Inside a hard battery case, a pouch cell of 8.2 g must not hammer against the end wall when the toy that carries it falls 850 mm onto a hard floor.

- Gap between the cell's end and the case's end wall: 2.85 mm with a cell 37 mm long, 2.35 mm with the longest at 37.5 mm.
- The cell's end is 15 mm wide and 8 mm high, with rounded edges.
- The end wall is flat over 11 mm of its width. A lip along its top hangs down to 7.8 mm above the floor.
- The cell swells in thickness with age, and nothing may press on its large faces.
- Whatever fills the gap must stay put while the case is closed.
- One per case, 100,000 a year.

The gap varies by half a millimetre with the cell, so the filler has to be springy. I use an impact foam with an adhesive back, a urethane that yields to a slow squeeze and stiffens in a blow. It is die-cut, and stuck to the cell's end before the lid goes on.

At 4 mm thick it is squeezed by 1.15 mm with a normal cell and by 1.65 mm with the longest. It therefore always pushes the cell lightly forward.

Soft sponge takes up the play, but it does not cushion a fall on the end. From 850 mm the cell brings 0.0082 kg × 9.81 m/s² × 0.85 m = 68 mJ. The sponge packs solid at about 0.8 mm, which leaves 1.55 mm of travel with the longest cell. At a mean of some 0.05 MPa on 54 mm² it pushes back with 2.7 N and takes about 4 mJ, so the cell would still hammer on the wall through the packed sponge.

The impact foam is denser and packs solid at about 1.2 mm, which leaves 1.15 mm of travel with the longest cell. To stop the cell within that, it has to push back with 68 mJ / 1.15 mm = 59 N, a mean of 1.1 MPa on the 54 mm². I order the foam by this figure: squeezed to 2.35 mm and then struck at 4 m/s, it resists with a mean of at least 1.1 MPa until it is down to 1.2 mm. Its maker has to show that on a die-cut pad before I settle the grade.

The block is 9 mm wide and 6 mm high. It stays on the flat part of the end wall and, set at the cell's mid-height, passes under the lip. It touches only the end, so the large faces are free to swell. The corners have a 0.5 mm radius for the die.

The part in CadQuery (millimetres):

```python
"""Cell pad."""

import cadquery as cq

PAD_SIZE = (9, 6, 4)  # impact foam that stiffens in a blow, with an adhesive back

result = (
    cq.Workplane("XY")
    .box(*PAD_SIZE, centered=(True, True, False))
    .edges("|Z")
    .fillet(0.5)
)
```
